An encoder with its own bearings sits on a motor shaft. Something must stop its body from turning without forcing those bearings. Sizes are from the shaft axis, seen along it.

- Encoder: two M3 threads, 15 mm above and below the axis, in a flat front face.
- Motor: two 8 mm bosses with M3 threads, 24.5 mm left and right, their tops 0.9 mm ahead of the encoder's face.
- A 15 mm hub turns in the middle.
- Play and run-out of 0.035 mm in any direction across the shaft may load the encoder with 10 N at most.
- It must yield along the shaft and be stiff in rotation.
- The encoder's angle must be adjustable by at least 4 degrees each way, then locked.
- Free space: 68 mm wide and 49 mm high, except an 8 mm boss centred 8 mm to one side and 25 mm up.
- 30,000 a year.

The arm has to be soft in both directions across the shaft, yet stiff round it. A flat cross flexure does that in one stamping of 0.4 mm hard 301 strip. The motor's pads hang on four upright leaves and the encoder's pads on four level ones, so each set gives way in one direction.

Every leaf is 1.2 mm wide and 13.5 mm long. Four together give 4 × 12 × 185,000 × 0.0576/13.5³, about 210 N/mm if the pads are rigid, so 0.035 mm puts about 7 N on the encoder. Being thin, the leaves also yield along the shaft. Turning the encoder loads them lengthwise, where they are stiff.

The motor's screws pass through slots 4 mm between centres. At 24.5 mm radius that trims about 4.7 degrees each way. A 16.5 mm bore clears the hub, and the outline, 56 x 45 mm, is cut back at top and bottom, clear of the extra boss. Turned to the end of its slots, the arm is 48.6 mm high, which still fits. Washers, 0.5 mm thick, fill the remaining gap at the encoder.

CAD program (FreeCAD, mm):

```python
"""Torque arm. A cross flexure: the motor's pads hang on upright leaves, the encoder's on level ones.

It gives 190 N/mm across the shaft either way and 4 N/mm along it, and holds 1,900 N m/rad round it, so that
0.035 mm of play and run-out put 7 N on the encoder's bearings. The slots trim the encoder's angle by 4.7 degrees each way."""

import FreeCAD as App
import Part
from FreeCAD import Vector
from math import cos, radians, sin, tan

M3_CLEAR = 3.4
ARM_T, ARM_BORE, ARM_SLOT, ARM_PAD, ARM_SLIT, ARM_R = 0.4, 16.5, 4, 3.5, 1.2, 0.5
LEAF_W, LEAF_X, LEAF_Z = 1.2, 17, 19  # width of the leaves, and where they end
ARM_INNER_R = 15
ARM_OUTER_R = 24.5


def polar(r, angle):
    return r * cos(radians(angle)), r * sin(radians(angle))


def on_circle(r, count, start=0):
    return [polar(r, start + 360 * k / count) for k in range(count)]


def swung(corner, angle):
    """A corner (x, y, radius) turned about the origin."""
    c, s = polar(1, angle)
    return (corner[0] * c - corner[1] * s, corner[0] * s + corner[1] * c, corner[2])


ARM_SCREWS = on_circle(ARM_OUTER_R, 2)
ENCODER_SCREWS = on_circle(ARM_INNER_R, 2, 90)


def rounding(before, corner, after):
    """Start, middle and end of the arc that rounds a corner (x, y, radius)."""
    at = Vector(corner[0], corner[1], 0)
    back, on = ((Vector(p[0], p[1], 0) - at).normalize() for p in (before, after))
    half, radius = back.getAngle(on) / 2, corner[2]
    return [at + back * (radius / tan(half)),
            at + (back + on).normalize() * (radius * (1 / sin(half) - 1)),
            at + on * (radius / tan(half))]


def outline(corners):
    """A plate through corners (x, y, radius)."""
    turns = [rounding(corners[k - 2], corners[k - 1], corners[k]) for k in range(len(corners))]
    edges = []
    for last, turn in zip(turns, turns[1:] + turns[:1]):
        edges.append(Part.LineSegment(last[-1], turn[0]).toShape())
        edges.append(Part.Arc(*turn).toShape())
    return Part.Face(Part.Wire(edges)).extrude(Vector(0, 0, ARM_T))


def arm_corners():
    x, z, half, ear = ARM_OUTER_R, ARM_INNER_R, LEAF_W / 2, ARM_PAD + ARM_SLOT / 2
    quarter = [(x + ARM_PAD, ear, 2), (x + half, ear, ARM_R), (x + half, LEAF_Z + ARM_PAD, 2), (LEAF_X, LEAF_Z + ARM_PAD, 2),
               (LEAF_X, z + half, ARM_R), (ARM_PAD, z + half, ARM_R), (ARM_PAD, z + ARM_PAD, 2)]
    upper = quarter + [(-a, b, r) for a, b, r in reversed(quarter)]
    return upper + [swung(corner, 180) for corner in upper]


def arm_slits():
    """Each frees a screw's pad and the two leaves that it hangs on."""
    slits = []
    for r, pad, end, angle in (ARM_OUTER_R, ARM_PAD + ARM_SLOT / 2, LEAF_Z, 0), (ARM_INNER_R, ARM_PAD, LEAF_X, 90):
        leaf, back = r - LEAF_W / 2, r - ARM_PAD
        side = [(back, pad, 2), (leaf, pad, ARM_R), (leaf, end, ARM_R), (leaf - ARM_SLIT, end, ARM_R),
                (leaf - ARM_SLIT, pad + leaf - back, 2), (back - ARM_SLIT, pad, 2)]
        both = side + [(a, -b, radius) for a, b, radius in reversed(side)]
        slits += [[swung(corner, angle + turn) for corner in both] for turn in (0, 180)]
    return slits


def screw_slot(x, y):
    """An upright slot for an M3 screw, centred on (x, y)."""
    r, low, high = M3_CLEAR / 2, y - ARM_SLOT / 2, y + ARM_SLOT / 2
    a, b, c, d = Vector(x + r, low, 0), Vector(x + r, high, 0), Vector(x - r, high, 0), Vector(x - r, low, 0)
    edges = [Part.LineSegment(a, b).toShape(), Part.Arc(b, Vector(x, high + r, 0), c).toShape(),
             Part.LineSegment(c, d).toShape(), Part.Arc(d, Vector(x, low - r, 0), a).toShape()]
    return Part.Face(Part.Wire(edges)).extrude(Vector(0, 0, ARM_T))


arm = outline(arm_corners())
for slit in arm_slits():
    arm = arm.cut(outline(slit))
arm = arm.cut(Part.makeCylinder(ARM_BORE / 2, ARM_T))
for x, y in ENCODER_SCREWS:
    arm = arm.cut(Part.makeCylinder(M3_CLEAR / 2, ARM_T, Vector(x, y, 0)))
for x, y in ARM_SCREWS:
    arm = arm.cut(screw_slot(x, y))

result = arm
Part.show(result)
```
